A small stepping motor has to stand on the back of a door plate and drive a parallel shaft by belt. Please design its mount; we need 200 a year.

Origin: motor axis at its mounting flange, x along the shaft. The plate's surface is 22 mm below the axis and has two M3 threads at x = 19, 14 mm either side of the axis. The motor is 35.2 mm square with a 22 mm pilot and M3 threads on a 26 mm square. Its pulley, 16.2 mm across, sits on the shaft from x = 8 to 24.

The driven shaft lies 64.3 mm away, at the same height above the plate, and the belt must be tensioned by moving the motor. Peak belt pull is 50 N. A cover closes the space 45 mm above the plate.

An L does this: a wall for the motor and a foot on the plate. The foot points along the shaft, under the pulley, because the threads are there and the motor's body fills the other side.

Both legs are 4 mm thick and 40 mm wide, milled from 6061 so that the wall stands square and the belt runs true. The wall rises to 40 mm above the plate, 5 mm under the cover.

For tension, the pilot hole and the four screw holes are slots along the belt, giving the motor ±1 mm. The pilot's slot is 22.5 mm wide and leaves the pilot 0.5 mm of play. The screws have only 0.4 mm in their 3.4 mm slots, so they guide the motor while it slides.

The belt's 50 N acts 22 mm above the plate and tips the bracket with 1.1 N m. The far screw is 34 mm from the edge it tips over, so it pulls with only about 32 N. Two M3 screws are enough.

The part in build123d (millimetres):

```python
"""Mapper motor bracket. The slots tension the belt.
The origin is the brief's, but the shaft points along -x here, so the brief's x = 19 is x = -19. y is up from the plate, and z runs along the belt."""

from collections import namedtuple
from math import acos, sin, tan
from build123d import *

CLEARANCE = {2.5: 2.9, 3: 3.4, 4: 4.5, 5: 5.5, 6: 6.6, 8: 9}
CAP_HEAD = {2.5: 4.5, 3: 5.5, 4: 7, 5: 8.5, 6: 10}


def both(v, about=0):
    return about - v, about + v


def grid(us, vs):
    return [(u, v) for u in us for v in vs]


def rect(u0, u1, v0, v1, r=0):
    return [(u0, v0, r), (u1, v0, r), (u1, v1, r), (u0, v1, r)]


Motor = namedtuple("Motor", "side length pilot spacing screw shaft pilot_slot brake")
MOTOR = {"lift": Motor(56.4, 112, 38.1, 47.1, 4, 8, 38.5, 36), "door": Motor(42.3, 40, 22, 31, 3, 5, 22.5, 0), "mapper": Motor(35.2, 52, 22, 26, 3, 5, 22.5, 0)}
MOTOR_WALL = 4
DOOR_T = 14
MAPPER_Y = 36
MAPPER_BRACKET_SCREWS = grid([-19], both(14))
CUT = Mode.SUBTRACT
FROM_FOOT = (Align.CENTER, Align.CENTER, Align.MIN)
WAY = {"+x": (1, 0, 0), "-x": (-1, 0, 0), "+y": (0, 1, 0), "-y": (0, -1, 0), "+z": (0, 0, 1), "-z": (0, 0, -1)}
ORIGIN = [(0, 0, 0)]


def on_x(x, points):
    return [(x, u, v) for u, v in points]


def on_y(y, points):
    return [(u, y, v) for u, v in points]


def seat(point, way="+z", x=None):
    """A place whose z points along way."""
    z = Vector(WAY.get(way, way))
    return Plane(point, WAY.get(x, x) or ((0, 1, 0) if abs(z.X) > 0.01 else (1, 0, 0)), z).location


def seats(points, way="+z", x=None):
    return [seat(p, way, x) for p in points]


def outline(corners):
    """A face through the corners (u, v) or (u, v, radius)."""
    points, edges, ends = [Vector(*c[:2]) for c in corners], [], []
    for k, (p, corner) in enumerate(zip(points, corners)):
        radius = corner[2] if len(corner) > 2 else 0
        if not radius:
            ends.append((p, p))
            continue
        back, on = (points[k - 1] - p).normalized(), (points[(k + 1) % len(points)] - p).normalized()
        half = acos(back.dot(on)) / 2
        ends.append((p + back * (radius / tan(half)), p + on * (radius / tan(half))))
        edges.append(Edge.make_three_point_arc(ends[-1][0], p + (back + on).normalized() * (radius / sin(half) - radius), ends[-1][1]))
    edges += [Edge.make_line(a[1], b[0]) for a, b in zip(ends, ends[1:] + ends[:1]) if (a[1] - b[0]).length > 1e-6]
    return Face(Wire(edges))


def slab(corners, axis, start, end, mode=Mode.ADD):
    """Extrudes an outline along an axis. Its corners are (y, z) for x, (x, z) for y and (x, y) for z."""
    plane = {"x": Plane.YZ.offset(start), "y": Plane.XZ.offset(-start), "z": Plane.XY.offset(start)}[axis]
    extrude(plane * outline(corners), end - start, dir=WAY["+" + axis], mode=mode)


def rod(d, points, way, length, mode=Mode.ADD):
    with Locations(*[Plane(p, z_dir=WAY.get(way, way)) for p in points]):
        Cylinder(d / 2, length, align=FROM_FOOT, mode=mode)


def drill(d, points, way, depth):
    rod(d, points, way, depth, CUT)


def clear(m, points, way, depth, bore=0, sunk=False):
    """Clearance holes for M screws: plain, counterbored so deep, or countersunk."""
    drill(CLEARANCE[m], points, way, depth)
    if bore:
        drill(CAP_HEAD[m] + 1, points, way, bore)
    if sunk:
        with Locations(*seats(points, way)):
            Cone(1.12 * m, m / 2, 0.62 * m, align=FROM_FOOT, mode=CUT)


def slots(d, play, points, way, depth, along):
    """Holes drawn out by play, for setting."""
    for place in seats(points, way, along):
        extrude(place * outline(rect(*both((d + play) / 2), *both(d / 2), d / 2)), depth, dir=WAY[way], mode=CUT)


def motor_holes(name):
    return grid(both(MOTOR[name].spacing / 2), both(MOTOR[name].spacing / 2))


width, foot, top, foot_l, play = 40, DOOR_T - MAPPER_Y, 18, 25, 2
with BuildPart() as p:
    slab([(0, foot), (0, top), (-MOTOR_WALL, top), (-MOTOR_WALL, foot + MOTOR_WALL), (-foot_l, foot + MOTOR_WALL), (-foot_l, foot)], "z", *both(width / 2))
    slots(MOTOR["mapper"].pilot_slot, play, ORIGIN, "-x", MOTOR_WALL, "+z")
    slots(CLEARANCE[3], play, on_x(0, motor_holes("mapper")), "-x", MOTOR_WALL, "+z")
    clear(3, on_y(foot, MAPPER_BRACKET_SCREWS), "+y", MOTOR_WALL)

result = p.part
```
